- Twenty a year, for a mobile robot that carries its batteries in pairs.
- The part locates two blocks side by side on a flat plate. Each is nominally 195 × 130 mm, weighs 11.5 kg and may measure up to 197 × 132 mm.
- Datum: the centre of the pair. The blocks stand 7 mm apart, with their long sides facing each other.
- Two M6 studs rise from the plate through that gap, 40 mm to each side of the centre. A clamp on them holds the blocks down.
- Along the 195 mm direction there are 203 mm between neighbouring instruments.
- Sideways load in a full stop: 23 kg × 3.3 m/s² = 76 N.
- For a change, a block is lifted by 25 mm and then slid out.

The clamp already holds the blocks down, so this part only has to stop them from sliding. A shallow tray does that. It is laser cut from 1.5 mm 5052 sheet, which bends without cracking, and has four lips turned up.

Inside it measures 198 × 272 mm. That takes two blocks of the largest size with 0.5 mm of play at each outer side. Outside it is 201 mm long, within the 203 mm available. Sheet of 3 mm would make it 204 mm and not fit.

The lips are 18 mm high, so a 25 mm lift clears them. If 76 N acts at the very top of the shorter lip, 186 mm long, the stress at its root is 76 × 18 / 70 mm³ = 20 MPa.

The corners are left open, so there is nothing to weld. Two 6.6 mm holes pass the studs.

The part in OpenSCAD (millimetres):

```openscad
// Battery tray.

$fn = 96;

BATTERY = [195, 130, 159];
BATTERY_GAP = 7;
TRAY_T = 1.5;
TRAY_LIP = 18;
BATTERY_BOLTS = [-40, 40];
// the bays take blocks that are 2 over size, 197 x 132, with play on each side
BATTERY_OVER = 2;
TRAY_PLAY = 0.5;
CLEAR_M6 = 6.6;
eps = 0.01;

t = TRAY_T;
half_x = (BATTERY[0] + BATTERY_OVER) / 2 + TRAY_PLAY;
half_y = BATTERY[1] + BATTERY_OVER + BATTERY_GAP / 2 + TRAY_PLAY;

// A block with round lower corners of radius r, centred on the tray's bends.
module bend_block(half, r, top) {
    hull() {
        for (side = [-1, 1])
            translate([side * (half - t), 2 * t])
                circle(r);
        translate([-(half - t + r), 2 * t])
            square([2 * (half - t + r), top - 2 * t]);
    }
}

// The section of a sheet t thick, bent up at both ends; the inner radius is t.
module strip(half) {
    difference() {
        bend_block(half, 2 * t, TRAY_LIP);
        bend_block(half, t, TRAY_LIP + eps);
    }
}

difference() {
    union() {
        rotate([90, 0, 0])
            linear_extrude(2 * (half_y - 6), center = true)
                strip(half_x);
        rotate([90, 0, 90])
            linear_extrude(2 * (half_x - 6), center = true)
                strip(half_y);
    }
    for (x = BATTERY_BOLTS)
        translate([x, 0, -eps])
            cylinder(d = CLEAR_M6, h = t + 2 * eps);
}
```
